Rotor arms on a portable drone fold for transport. This is half of the joint in an arm; one part number must serve both sides of the joint, on both arms.

- Arm tube: carbon, 25 mm outside and 23 inside, with a 2.02 mm cross hole 10 mm from its end for clocking.
- Pivot: 5 mm shoulder screw, 25 long, with M4 x 6 thread. A sprung bush of 7 mm outside lies round its upper part and presses 975 N on the joint.
- Lock: a hand screw stepped from 7 to 5 mm, also M4, parallel to the pivot.
- Both pins stand upright; the arm folds 55 degrees in the level plane and stops there.
- Load: 43 N upward, 378 mm out along the arm.
- Three 3.5 mm and three 1.2 mm leads pass through the middle and must not chafe.
- 240 a year.

To mate with its own copy, the half has a tongue on one side and a fork on the other, 21.5 mm from the tube's axis. Turned about, each tongue finds a fork. The tongue is 12.9 mm thick in a 13.0 gap.

The moment is 43 x 0.378 = 16.3 N m, half on each pin. The fork's ears bear about 17.8 mm apart, so each takes 460 N. On 5 x 4 mm in the lower ear that is 23 MPa, easy for 6061-T6. The upper ear is bored 7 mm, for the bush or the lock's step; the lower one is tapped M4.

The tube is bonded 36 mm deep in a 29 mm collar, and a pressed 2 mm dowel clocks it. A heel beside each knuckle lands on its mate to stop the fold.

The leads pass through an 18 mm way, rounded at one end and chamfered at the other. The part is milled from the collar's end, then from the knuckles, and the pin holes are finished in a jig.

CAD program (build123d, mm):

```python
"""Hinge half.

z runs along the tube from the joint's face, and y is up, along the pins. So AFT points up here, and DOWN toward the mate.
"""

import math
from functools import cache
from build123d import *

BOND = 0.12
TUBE_D = 25
COLLAR_D, COLLAR_L, COLLAR_BAR, COLLAR_WAY, WAY_ROUND = 29, 44, 8, 18, 2
DOWEL = (2, 4)
COLLAR_DOWEL = 18
DOWEL_PRESS = 0.02
KNUCKLE_X, KNUCKLE_R, KNUCKLE_H, TONGUE, HEEL_X, HINGE_FLOOR = 21.5, 5.5, 24, 12.9, 30.5, 5.8
FORK_GAP = TONGUE + 0.1
FORK_ROOT = 11.2
FORK_LOW = 17
FOLD = 55
PIN_D = 5
STEP_D = 7
PIN_SEAT = FORK_GAP / 2 + 4
DOWN = (0, 0, -1)
AFT = (0, 1, 0)
LOW = (Align.CENTER, Align.CENTER, Align.MIN)


def polar(radius, degrees):
    return radius * math.cos(math.radians(degrees)), radius * math.sin(math.radians(degrees))


def rod(diameter, start, way, length):
    return Solid.make_cylinder(diameter / 2, length, Plane(start, z_dir=way))


def funnel(mouth, bore, start, way, length):
    return Solid.make_cone(mouth / 2, bore / 2, length, Plane(start, z_dir=way))


def knuckle_profile():
    """The hinge's bar seen along its pins: a knuckle at each end, with a heel that stops the fold."""
    heel = FOLD - 2.2  # the heel has the play of the floor to cross before it lands
    c, s = polar(KNUCKLE_R, heel - 90)
    foot = (KNUCKLE_X + c, s)
    rise = s + (HEEL_X - foot[0]) * math.tan(math.radians(heel))
    with BuildSketch() as half:
        with BuildLine():
            Polyline(foot, (HEEL_X, rise), (HEEL_X, COLLAR_BAR), (0, COLLAR_BAR), (0, 0), (KNUCKLE_X - KNUCKLE_R, 0))
            ThreePointArc((KNUCKLE_X - KNUCKLE_R, 0), (KNUCKLE_X, -KNUCKLE_R), foot)
        make_face()
        fillet(half.vertices().sort_by_distance((KNUCKLE_X - KNUCKLE_R, 0))[0], 3.2)
        mirror(about=Plane.YZ)
    return half.sketch


def collar_plan():
    with BuildSketch() as plan:
        Circle(COLLAR_D / 2)
        Rectangle(2 * HEEL_X, KNUCKLE_H)
        Polygon((0, -KNUCKLE_H / 2), (FORK_ROOT, -FORK_LOW), (HEEL_X, -FORK_LOW), (HEEL_X, -KNUCKLE_H / 2), align=None)
        fillet([v for v in plan.vertices() if abs(math.hypot(v.X, v.Y) - COLLAR_D / 2) < 0.01], 6.5)
    return plan.sketch


def knuckle_gaps():
    """What is cut down to the floor: the fork's slot at +x, and both sides of the tongue at -x."""
    with BuildSketch() as gaps:
        with Locations((FORK_ROOT, 0)):
            RectangleRounded(HEEL_X, FORK_GAP, 3.2, align=(Align.MIN, Align.CENTER))
        with Locations((-30, TONGUE / 2 + 10), (-30, -TONGUE / 2 - 10)):
            RectangleRounded(40, 20, 3.2)
    return gaps.sketch


@cache
def make_hinge_half():
    """Half of an arm's folding hinge. Its mate is the same piece, turned about. The edges of the way for the leads are rounded and chamfered."""
    with BuildPart() as half:
        extrude(Plane.XY.offset(COLLAR_BAR) * collar_plan(), amount=-COLLAR_BAR - KNUCKLE_R - 1)
        with BuildSketch(Plane.XZ):
            add(knuckle_profile())
        extrude(amount=COLLAR_D, both=True, mode=Mode.INTERSECT)
        Cylinder(COLLAR_D / 2, COLLAR_L, align=LOW)
        with BuildSketch(Plane.XY.offset(HINGE_FLOOR)):
            add(knuckle_gaps())
        extrude(amount=-15, mode=Mode.SUBTRACT)
        with Locations((0, 0, COLLAR_L)):
            CounterBoreHole(COLLAR_WAY / 2, (TUBE_D + BOND) / 2, COLLAR_L - COLLAR_BAR)
        chamfer(half.edges().group_by(Axis.Z)[-1], 0.4)
        mouth, throat = half.edges().filter_by(GeomType.CIRCLE).filter_by(lambda edge: abs(edge.radius - COLLAR_WAY / 2) < 0.01).sort_by(Axis.Z)
        fillet(mouth, WAY_ROUND)
        add(funnel(COLLAR_WAY + 2, COLLAR_WAY - 2, throat.arc_center, DOWN, 2), mode=Mode.SUBTRACT)
        add([rod(PIN_D, (x, -PIN_SEAT, 0), AFT, KNUCKLE_H) for x in (-KNUCKLE_X, KNUCKLE_X)], mode=Mode.SUBTRACT)
        add([rod(STEP_D, (KNUCKLE_X, 0, 0), AFT, KNUCKLE_H), rod(DOWEL[0] - DOWEL_PRESS, (0, 0, COLLAR_DOWEL), AFT, COLLAR_D)], mode=Mode.SUBTRACT)
        add(rod(4, (KNUCKLE_X, -KNUCKLE_H, 0), AFT, KNUCKLE_H), mode=Mode.SUBTRACT)  # M4
    return half.part


result = make_hinge_half()
```
